- Job: upper half of the head of a 2.1 kg desktop robot. It covers the camera and takes knocks when the robot falls over indoors.
- Datum: centre of the joint with the lower half; face toward −y, z up.
- Lower half: egg-shaped rim 53.2 mm wide, y −35.7 to 36.5. Two pegs, 1.7 mm across and 2.5 high, at (±20.5, −4).
- Front panel, flush: its normal leans 33° forward of vertical. At 25 mm along the normal it runs from 23.8 before it to 32.6 behind it, 32.8 wide in front and 38 at the back, with corners rounded to 14.5 in front and 5 at the back. Its edges aim at a point 20 mm behind the datum on that normal.
- Rear panel, flush: 20 wide at z = 2 and 34 at z = 32; front edge near y = 17, rear edge from y = 23 to 62. Two screws at (±7, 24) pull it toward the lower half.
- Lamp lens in front: 21 wide at the joint, 19 at its top, 2.8 high.
- These are the sizes of the three seats. Each insert is 0.14 smaller all round, for glue.
- The camera reaches z = 17.
- 3,000 a year.

The crown must close the head, hold three flush inserts and survive falls. At 3,000 a year a moulded PC-ABS shell suits it: tough, with a wall of about 2 mm.

With its panels in, the dome rises 30.2 mm from the rim; the crown itself ends at about 29.3 mm. It narrows all the way, so it draws straight off its core and clears the camera. Both panel openings widen outward. The cavity can form them, and the panels drop in from outside onto a taper that they can't fall through.

That taper also holds the crown down. The rear panel's two screws pull it into its seat, so the crown needs no screws of its own. Two posts with 1.8 mm sockets take the lower half's pegs and stop it sliding. The pegs need only 3 mm of depth, but posts that were solid above that would be almost 4 mm thick where they meet the 2 mm wall, and sink marks would show on the outside. So the sockets run right up to the wall's inner face, tapering from 1.8 to 1.6 mm; that leaves about 2 mm of wall over them and 1.2 mm or less around them. Their ends slope with the wall, 15 mm deep on the outer side and 18 mm on the inner: a flat end at 15 mm would leave most of the thick joint solid. The mould's pins for them are slender, ten times as long as they are thick, and must be keyed so that their sloped ends can't turn.

Between the two openings a crest about 3.5 mm wide remains on the midline. It is the slimmest part of the shell, and the bonded panels back it up. The lamp's notch is open at the rim, so the core forms it without a slide.

The part in CadQuery (millimetres):

```python
"""Crown."""

import math
import cadquery as cq

BOSS_D = 4.2
DRAFT = 0.6
HEAD_WALL = 2
CROWN_ROWS = [(0, -35.7, 36.5, 26.6), (7, -34, 35.2, 26), (16, -28, 31, 23.4), (23, -19, 24.8, 19.4), (27.5, -9.5, 18, 13.6), (29.7, -1.5, 11.5, 6.5), (30.2, 3, 7, 2)]
VISOR_RISE = 57
VISOR, VISOR_AT, VISOR_APEX = [(-16.4, -23.8, 14.5), (16.4, -23.8, 14.5), (19, 32.6, 5), (-19, 32.6, 5)], 25, -20  # its seat is a cone
NAPE = [(2, 10, 18, 23), (32, 17, 16.5, 62)]  # the seat of the panel behind the crest: height, half width, front and back
MOUTH = [(-11, -1), (11, -1), (9.4, 2.8, 2), (-9.4, 2.8, 2)]
HEAD_PEGS = [(-20.5, -4), (20.5, -4)]
Z = cq.Vector(0, 0, 1)
FRONT = cq.Plane.named("XZ")  # x and z as seen from the front; its normal is -y


def polar(r, angle):
    return r * math.cos(math.radians(angle)), r * math.sin(math.radians(angle))


def oblong(x0, x1, y0, y1, r=0):
    return [(x0, y0, r), (x1, y0, r), (x1, y1, r), (x0, y1, r)]


def outline(plane, height, points, inset=0.0):
    """A closed wire through counterclockwise corners (x, y) or (x, y, radius), moved inward by inset."""
    spots = [cq.Vector(p[0], p[1]) for p in points]
    wire = cq.Workplane(plane).workplane(offset=height)
    for k, p in enumerate(points):
        a, b = (spots[k] - spots[k - 1]).normalized(), (spots[(k + 1) % len(spots)] - spots[k]).normalized()
        turn = math.atan2(a.cross(b).z, a.dot(b))
        left = Z.cross(a + b).normalized()
        at = spots[k] + left * (inset / math.cos(turn / 2))
        r = max(p[2] - inset, 0.2) if len(p) > 2 and p[2] else 0
        run, sag = r * math.tan(turn / 2), r / math.cos(turn / 2) - r
        start, middle, end = at - a * run, at + left * sag, at + b * run
        wire = wire.lineTo(start.x, start.y) if k else wire.moveTo(start.x, start.y)
        if r:
            wire = wire.threePointArc((middle.x, middle.y), (end.x, end.y))
    return wire.close().val()


def smooth(rows, count):
    """Evenly spaced rows on curves that pass through the given ones and never overshoot them."""
    steps = [max(abs(v - u) for u, v in zip(a, b)) for a, b in zip(rows, rows[1:])]
    rates = [[(v - u) / h for u, v in zip(a, b)] for a, b, h in zip(rows, rows[1:], steps)]
    slopes = [rates[0], *([2 * p * q / (p + q) if p * q > 0 else 0 for p, q in zip(a, b)] for a, b in zip(rates, rates[1:])), rates[-1]]
    out = []
    for i in range(count):
        s, k = i * sum(steps) / (count - 1), 0
        while k < len(steps) - 1 and s > steps[k]:
            s, k = s - steps[k], k + 1
        t, h = s / steps[k], steps[k]
        out.append([(1 + 2 * t) * (1 - t) ** 2 * a + t * (1 - t) ** 2 * h * p + t * t * (3 - 2 * t) * b + t * t * (t - 1) * h * q for a, b, p, q in zip(rows[k], rows[k + 1], slopes[k], slopes[k + 1])])
    return out


def full(angle, power):
    """A point of a unit superellipse."""
    c, s = polar(1, angle)
    r = (abs(c) ** power + abs(s) ** power) ** (-1 / power)
    return r * c, r * s


VISOR_PLANE = cq.Plane(
    origin=(0, 0, 0),
    xDir=(1, 0, 0),
    normal=(0, -math.cos(math.radians(VISOR_RISE)), math.sin(math.radians(VISOR_RISE))),
)


def crown_form(t):
    (_, front, back, half), (height, *apex, _) = CROWN_ROWS[0], CROWN_ROWS[-1]
    middle, wires = sum(apex) / 2, []
    ring = [full(angle, 2.7 if angle < 180 else 2.2) for angle in (*range(90, 360, 15), *range(0, 90, 15))]
    for h, y0, y1, a in smooth(CROWN_ROWS, 12):
        y0, y1 = middle + (y0 - middle) * (1 - t / (middle - front)), middle + (y1 - middle) * (1 - t / (back - middle))
        points = [cq.Vector(c * a * (1 - t / half), (y0 + y1) / 2 + s * (y1 - y0) / 2, h * (1 - t / height)) for c, s in ring]
        edge = cq.Edge.makeSpline(points, periodic=True, parameters=list(range(len(points) + 1)))
        wires.append(cq.Wire.assembleEdges([edge]))
    return cq.Workplane(obj=cq.Solid.makeLoft(wires))


def visor_window():
    wires = []
    for h in (6, 45):
        grown = (h - VISOR_APEX) / (VISOR_AT - VISOR_APEX)
        wires.append(outline(VISOR_PLANE, h, [[v * grown for v in p] for p in VISOR]))
    return cq.Workplane(obj=cq.Solid.makeLoft(wires, True))


def nape_window():
    wires = [outline(cq.Plane.named("XY"), z, oblong(-half, half, front, back, 2)) for z, half, front, back in NAPE]
    return cq.Workplane(obj=cq.Solid.makeLoft(wires, True))


def mouth_window():
    start, end, inset, draft = 26, 45, 0.3, -2
    wires = [outline(FRONT, h, MOUTH, inset + (h - start) * math.tan(math.radians(draft))) for h in (start, end)]
    return cq.Workplane(obj=cq.Solid.makeLoft(wires, True))


inside = crown_form(HEAD_WALL / 2)
hollow = crown_form(HEAD_WALL)
pegs = cq.Workplane("XY").pushPoints(HEAD_PEGS).circle((BOSS_D - 0.6) / 2).extrude(32, taper=-DRAFT).intersect(inside)
# sockets up to the wall's inner face, against sink marks
sockets = cq.Workplane("XY").pushPoints(HEAD_PEGS).circle(1.8 / 2).extrude(32, taper=DRAFT / 2).intersect(hollow)

crown = (
    crown_form(0)
    .cut(hollow)
    .union(pegs)
    .cut(sockets)
    .cut(visor_window())
    .cut(nape_window())
    .cut(mouth_window())
)

result = crown
```
